- Task: pulls the piston of a spring balancer in a robot arm.
- Datum: centre of the pivot pin in the rod's eye.
- Eye: flat end face at 66 mm, joined by an M20 × 1.5 stud that reaches 28 mm into this part.
- Piston: its face rests at 588 mm. It has a 32 mm register, 11 mm deep, and is held by a central M20 screw.
- Guides: two lined bushes of 40 mm bore and a wiper. Over the 213 mm stroke they sweep from 92 to 530 mm.
- Pull: up to 20 kN.
- Fitters must hold it with a spanner while joining the eye.
- Dust outside the wiper; millions of strokes.
- 400 a year.

Strength does not set the diameter. Even where the stud's hole and the spanner flats weaken it, 20 kN on 890 mm² is only 22 MPa. The bushes set it, and what matters is a hard, smooth surface with the right play.

Bright tempered 42CrMo4 bar is ground to 39.91 mm and hard-chromed 0.015 mm thick. That brings it to 39.94 mm, with 0.06 mm of play in the bushes.

At the eye's end is an M20 × 1.5 thread, with a long lead-in cone that opens the wiper's lip at assembly. Two flats, 36 mm apart, end at 86 mm, so they stay 6 mm short of the wiper at the end of the stroke. At the other end a 31.94 mm spigot, 10 mm long, centres the piston, and the shoulder behind it seats the piston's face.

CAD program (build123d, mm):

```python
"""Piston rod."""

import math
from collections import namedtuple
from functools import cache
from build123d import *

X, Y, Z = Vector(1, 0, 0), Vector(0, 1, 0), Vector(0, 0, 1)
DRAFT = math.tan(math.radians(1.5))
STOCK = 3
LEAD = 1  # lead-in chamfer
PLAY = 0.06
METRIC = {3: (0.5, 3.4, 5.5, 2.5), 4: (0.7, 4.5, 7, 3), 5: (0.8, 5.5, 8.5, 4), 6: (1, 6.6, 10, 5), 8: (1.25, 9, 13, 6), 10: (1.5, 11, 16, 8),
          12: (1.75, 13.5, 18, 10), 16: (2, 17.5, 24, 14), 20: (2.5, 22, 30, 17)}
PISTON_ROD = 588
ROD_D = 40
CHROME = 0.015
ROD_START = 66
STUD_M = 20
STUD_PITCH = 1.5
STUD_ENDS = (22, 28)


def frame(at, way=Z, x=None):
    """A place whose z points along way."""
    way = Vector(way)
    return Plane(Vector(at), x_dir=x or (Y if abs(way.X) > 0.9 else X), z_dir=way).location


def turned(profile, at=(0, 0, 0), way=Z):
    """An outline of (r, z), revolved."""
    return Solid.revolve(Face(Wire.make_polygon([(r, 0, z) for r, z in profile])), 360, Axis.Z).moved(frame(at, way))


def point(u, v, level, along):
    return Vector({"x": (level, u, v), "y": (u, level, v), "z": (u, v, level)}[along])


def belt(circles, level, along="y", inset=0.0):
    """The outline of a belt laid anticlockwise round circles (u, v, radius); a negative radius is a hollow."""
    circles = [(u, v, r - inset) for u, v, r in circles]
    on = lambda c, a: point(c[0] + c[2] * math.sin(a), c[1] - c[2] * math.cos(a), level, along)
    if len(circles) == 1:
        return Wire([Edge.make_circle(circles[0][2], Plane(point(*circles[0][:2], level, along), z_dir=point(0, 0, 1, along)))])
    pairs = list(zip(circles, circles[1:] + circles[:1]))
    ways = [math.atan2(b[1] - a[1], b[0] - a[0]) - math.asin((b[2] - a[2]) / math.dist(a[:2], b[:2])) for a, b in pairs]
    edges = []
    for k, (a, b) in enumerate(pairs):
        sweep = (ways[k] - ways[k - 1]) % math.tau - (math.tau if a[2] < 0 else 0)
        edges += [Edge.make_three_point_arc(*(on(a, ways[k - 1] + sweep * t) for t in (0, 0.5, 1))), Edge.make_line(on(a, ways[k]), on(b, ways[k]))]
    return Wire(edges)


def oblong(u0, u1, v0, v1, r):
    return [(u0 + r, v0 + r, r), (u1 - r, v0 + r, r), (u1 - r, v1 - r, r), (u0 + r, v1 - r, r)]


def slab(circles, a, b, widest=None, edge=(0, 0), along="y"):
    """A belt outline drawn out from a to b. With widest it has draft both ways from that level; edge rounds its two ends."""
    if widest is None:
        solid = Solid.extrude(Face(belt(circles, a, along)), point(0, 0, b - a, along))
    else:
        solid = Solid.make_loft([belt(circles, level, along, abs(level - widest) * DRAFT) for level in sorted({a, widest, b})], ruled=True)
    axis = point(0, 0, 1, along)
    for level, radius in zip((a, b), edge):
        if radius:
            solid = solid.fillet(radius, [e for e in solid.edges() if all(abs(e.position_at(t).dot(axis) - level) < 1e-3 for t in (0, 0.5, 1))])
    return solid


Seat = namedtuple("Seat", "at way face steps over free", defaults=[(), STOCK + 1, ()])  # a round face, and bores (diameter, depth) in it; free: those that fit nothing
Pad = namedtuple("Pad", "at way wide high over turn", defaults=[STOCK + 1, 0])  # a flat face
Holes = namedtuple("Holes", "spots way d depth thread pitch reamed", defaults=[0, 0, False])
CUTTER_R = 10  # the radius that the end mill leaves in the corners of a pad


def tapped(spots, way, m, length, through=0, pitch=0):
    """Threads of that length; through: the thickness of a wall that they pass."""
    pitch = pitch or METRIC[m][0]
    drill = round(m - pitch, 1) if m < 15 else round(2 * (m - pitch)) / 2
    return Holes(spots, way, drill, through + 4 * pitch if through else length + 3 * pitch, (m, through + 2 * pitch if through else length), pitch)


def cutters(feature):
    """The room that a machined feature takes out."""
    if isinstance(feature, Pad):
        w, h = feature.wide / 2, feature.high / 2
        return [slab(oblong(-w, w, -h, h, CUTTER_R), 0, feature.over, along="z").moved(frame(feature.at, feature.way) * Rot(0, 0, feature.turn))]
    if isinstance(feature, Seat):
        top = feature.face / 2 or feature.steps[0][0] / 2
        profile, level = [(0, feature.over or 1), (top, feature.over or 1), (top, 0)], 0
        for k, (d, depth) in enumerate(feature.steps):
            led_in = (k or feature.face) and d not in feature.free
            profile += [(d / 2 + LEAD, level), (d / 2, level - LEAD)] if led_in else [(d / 2, level)]
            profile.append((d / 2, level := -depth))
        return [turned(dict.fromkeys(profile + [(0, level)]), feature.at, feature.way)]
    r, (major, length) = feature.d / 2, feature.thread or (feature.d, 0)
    thread = [(major / 2, -length), (r, -length)] if length else []
    profile = [(0, 0.5), (major / 2, 0.5), *thread, (r, -feature.depth), (0, -feature.depth - r * math.tan(math.radians(31)))]
    return [turned(profile, p, feature.way) for p in feature.spots]


def machine(features):
    """Cuts faces and bores, then holes, from the part that is being built."""
    for kind in (Pad, Seat, Holes):
        if rooms := [room for f in features if isinstance(f, kind) for room in cutters(f)]:
            add(rooms, mode=Mode.SUBTRACT)


Turned = namedtuple("Turned", "start outside inside cuts radius lead", defaults=[(), (), 0, None])


def outline(piece):
    """Half the section of a turned piece, with a chamfer on every corner that stands out, and the 20 degree cone of DIN 3760 at its lead."""
    run = lambda steps: [(d / 2, z) for (d, to), since in zip(steps, [piece.start] + [z for _, z in steps]) for z in (since, to)]
    corners, points = run(piece.outside) + run(piece.inside or [(0, piece.outside[-1][1])])[::-1], []
    for k, (a, b, c) in enumerate(zip(corners[-1:] + corners, corners, corners[1:] + corners[:1])):
        radial = axial = min(LEAD if b[0] > 40 else LEAD / 2, math.dist(a, b) / 4, math.dist(b, c) / 4)
        if b[1] == piece.lead and k < 2 * len(piece.outside):
            radial = round(0.8 + 0.04 * b[0], 1)
            axial = radial / math.tan(math.radians(20))
        if b[0] > 0 and radial > 0.1 and (b[0] - a[0]) * (c[1] - b[1]) > (b[1] - a[1]) * (c[0] - b[0]):
            points += [tuple(u + (v - u) * (radial if p[1] == b[1] else axial) / math.dist(b, p) for u, v in zip(b, p)) for p in (a, c)]
        else:
            points.append(b)
    return points


def shoulders(piece):
    """The corners (r, z) that get the piece's radius."""
    return [(min(a, b) / 2, z) for (a, z), (b, _) in zip(piece.outside, piece.outside[1:]) if piece.radius and abs(a - b) / 2 > piece.radius + 1]


def revolved(piece):
    with BuildPart() as part:
        with BuildSketch(Plane.XZ) as section:
            Polygon(*outline(piece), align=None)
            if corners := [v for v in section.vertices() if any(math.dist((v.X, v.Y), p) < 1e-3 for p in shoulders(piece))]:
                fillet(corners, piece.radius)
        revolve(axis=Axis.Z)
        machine(piece.cuts)
    return part.part


def top(z):
    return Vector(0, 0, z)


ROD_FLATS = [Pad(way * 18 + Z * (ROD_START + 4), way, 32, 44, 3, 90) for way in (-Y, Y)]  # for a 36 spanner
ROD_STEPS = Turned(ROD_START, [(ROD_D - PLAY - 2 * CHROME, PISTON_ROD), (32 - PLAY, PISTON_ROD + 10)],  # with its chrome it has 0.06 of play in the bushes
                   cuts=[tapped([top(ROD_START)], -Z, STUD_M, STUD_ENDS[1] + 4, 0, STUD_PITCH), tapped([top(PISTON_ROD + 10)], Z, 20, 44), *ROD_FLATS], lead=ROD_START)  # z = 0 on the pin


@cache
def make_piston_rod():
    return revolved(ROD_STEPS)


result = make_piston_rod()
```
